- Gives a battery dock's foot something to screw to on a drone's round landing leg, and covers the bare tube there.
- Leg: carbon tube, 16 mm outside, leaning 29° from upright. It must not be drilled.
- Datum: the leg's axis, measured down from the socket above, whose end face is square to it.
- The fitting below is 23 mm across, with a level top face that crosses the axis at 64 mm.
- Dock foot: a flat face on the upper, outward side of the leg, leaning the same way but 23° from upright, in the leg's plane. Its screw's middle is 15.1 mm from the axis and 30 mm down. The 2.2 mm tapping screw enters by 5.3 mm.
- Load at the foot: up to 25 N, from a 0.5 kg pack in a hard landing.
- Needed: 120 a year, no moulds.

With drilling ruled out, the sleeve is bonded to the tube and takes the screw itself. It is sintered PA12, printed upright so that the bore comes out round.

Outside it is 23 mm across, flush with the fitting below. It fills the 64 mm between its neighbours with 0.2 mm to spare at each end, and its lower end is cut level to match the fitting.

A solid wall would be 3.3 mm thick. I keep that only in three collars, bored 16.4 mm for 0.2 mm of adhesive all round, and hollow the rest to a 1.2 mm wall. The middle collar lies 23 to 33 mm down, right behind the screw, so the foot's load goes straight into the tube. An 8 mm boss there rises to the dock's face at the dock's own angle, 6° off the leg's. Its pilot is 1.7 mm, and the screw's tip stops short of the tube.

CAD program (CadQuery, mm):

```python
"""Leg sleeve. Covers the leg from the socket to the fitting below, and carries the dock's foot.

x points outward, square to the dock's face, and z up along that face. The leg's axis leaves the socket at (-26.5, -7, 61.2).
"""

import cadquery as cq

WALL = 1.2
GAP = 0.2  # between printed faces
BOND = 2 * GAP  # on the diameter of a bonded socket
SMALL_PILOT = 1.7
LARGE_BOSS = 8
LEG_Y, SKID_X, SKID_Z, SPLAY = -54, 216, 10.5, 29
LEG_D = 16
SOCKET_MOUTH = 275
CROSS_Z = 183
BRACE_D = 23
BRACE_TOP = 12
POD_AT = (131, -47, 205)
POD_LEAN = 23
DOCK_FOOT = -8.4
FOOT_SCREW = 33
FLIP = cq.Location((0, 0, 0), (180, 0, 0))
LEG = cq.Location((SKID_X, LEG_Y, SKID_Z), (0, -SPLAY, 0))
POD = cq.Location(POD_AT, (0, -POD_LEAN, 0))


def turned(points, place):
    """The solid that a profile of (radius, z) gives about the place's z axis."""
    solid = cq.Workplane("XZ").polyline(points).close().revolve(360, (0, 0, 0), (0, 1, 0))
    return cq.Workplane(obj=solid.val().moved(place))


leg = POD.inverse * LEG * cq.Location((0, 0, SOCKET_MOUTH - GAP)) * FLIP
floor = POD.inverse * cq.Location((0, 0, CROSS_Z + BRACE_TOP + GAP))
r, b, screw = BRACE_D / 2, (LEG_D + BOND) / 2, (LEG_Y - POD_AT[1], FOOT_SCREW)

below = cq.Workplane(cq.Plane(floor)).center(100, LEG_Y).rect(200, 200).extrude(-100)
foot = cq.Workplane("YZ").workplane(offset=DOCK_FOOT).center(*screw)
boss = foot.circle(LARGE_BOSS / 2).extrude(-8)
pilot = foot.circle(SMALL_PILOT / 2).extrude(-9)

# Bonded in three collars
bore = turned([(0, 0), (b, 0), (b, 6), (r - WALL, 8), (r - WALL, 21), (b, 23), (b, 33), (r - WALL, 35), (r - WALL, 54), (b, 56), (b, 80), (0, 80)], leg)

result = (
    turned([(0, 0), (r, 0), (r, 80), (0, 80)], leg)
    .cut(below)
    .union(boss)
    .cut(bore)
    .cut(pilot)
)
```
